- The visible face of a keyboard's control panel. It lies on a plastic block and frames two rocking tabs and three knobs.
- Origin: midway between the tabs, over their pin; x right, y back.
- Block top: x −39 to 82, y −44 to 173, 2.5 mm thick. It has an opening x ±21.1, y −26.2 to 38, whose spare length must not show.
- Tabs: 40.6 mm wide together. Their front and rear faces are arcs of 26 and 25 mm radius about the pin, which lies 9 mm below the block's top.
- Potentiometers at (1.5, 62), (49.5, 62) and (49.5, 2): M10 × 0.75 bushes, 7 mm long from under the block's top, 2 mm nuts. Locating holes in the block, 11 mm left of each, must be hidden, and so must four 2.3 mm screw holes at x ±28.5, y −18 and 36.
- Fixing: four 2.2 mm countersunk tapping screws into the block, at x −28.5 and 69.5, y −28.5 and 106.5.
- A lid covers everything behind y 99.5, its edge 2.5 mm above the block.
- Touched constantly; 1,000 a year.

What counts here is a flat, hard-wearing face that hides the block's holes. Laser-cut aluminium 5052, painted, gives that without a mould.

The 1.52 mm thickness suits both fixings. Block, plate and nut take 2.5 + 1.5 + 2 = 6 mm of the 7 mm bush, and the sheet is deep enough for a 1 mm countersink, so the four small screws lie flush.

The plate is 111 × 148 mm with 5 mm corners. It runs 13.5 mm in under the lid, so no rear edge shows and the two rear screws are hidden.

The tab window is 42.2 mm wide and runs from y −25.3 to 24. That leaves at least 0.8 mm at the sides and 0.7 mm at the ends, and because the tabs' ends are arcs about their pin the gap stays the same as they rock. Behind the tabs the plate covers 14 mm of the block's opening. Holes of 10.3 mm pass the bushes, and the sheet round them covers the locating holes and the four screw holes beside the tabs.

The part in FreeCAD (millimetres):

```python
"""Control plate.

x and y count from the middle and the front of the keyboard's case: the brief's origin is at x -380.5, y 60.
z counts from the block's top; the height in TABS_AT is not used.
"""

import FreeCAD as App
import Part
from FreeCAD import Vector

PLATE_AT, PLATE, PLATE_R = (-360, 99), (111, 148, 1.52), 5
PLATE_SCREWS = [(PLATE_AT[0] + x, PLATE_AT[1] + y) for x in (-49, 49) for y in (-67.5, 67.5)]
PLATE_HOLE, PLATE_SINK = 2.4, 4.4
KNOBS = {"delay": (-379, 122, -10), "sustain": (-331, 122, -22), "volume": (-331, 62, 0)}  # x, y, turn
POT_HOLE = 10.3
TABS_AT = (-380.5, 60, 87)
TAB_PITCH = 20.6


def tab_window(front, rear):
    width = 2 * (TAB_PITCH + 0.5)
    corner = Vector(TABS_AT[0] - width / 2, TABS_AT[1] + front, 0)
    return Part.makeBox(width, rear - front, PLATE[2], corner)


plate = Part.makeBox(*PLATE, Vector(PLATE_AT[0] - PLATE[0] / 2, PLATE_AT[1] - PLATE[1] / 2, 0))
upright = [e for e in plate.Edges if abs(e.tangentAt(e.FirstParameter).z) > 0.99]
plate = plate.makeFillet(PLATE_R, upright)
plate = plate.cut(tab_window(-25.3, 24))

for x, y, turn in KNOBS.values():
    plate = plate.cut(Part.makeCylinder(POT_HOLE / 2, PLATE[2], Vector(x, y, 0)))

for x, y in PLATE_SCREWS:
    plate = plate.cut(Part.makeCylinder(PLATE_HOLE / 2, PLATE[2], Vector(x, y, 0)))
    # 90 degree countersink: as deep as its radius
    sink = Part.makeCone(0, PLATE_SINK / 2, PLATE_SINK / 2, Vector(x, y, PLATE[2] - PLATE_SINK / 2))
    plate = plate.cut(sink)

result = plate
Part.show(result)
```
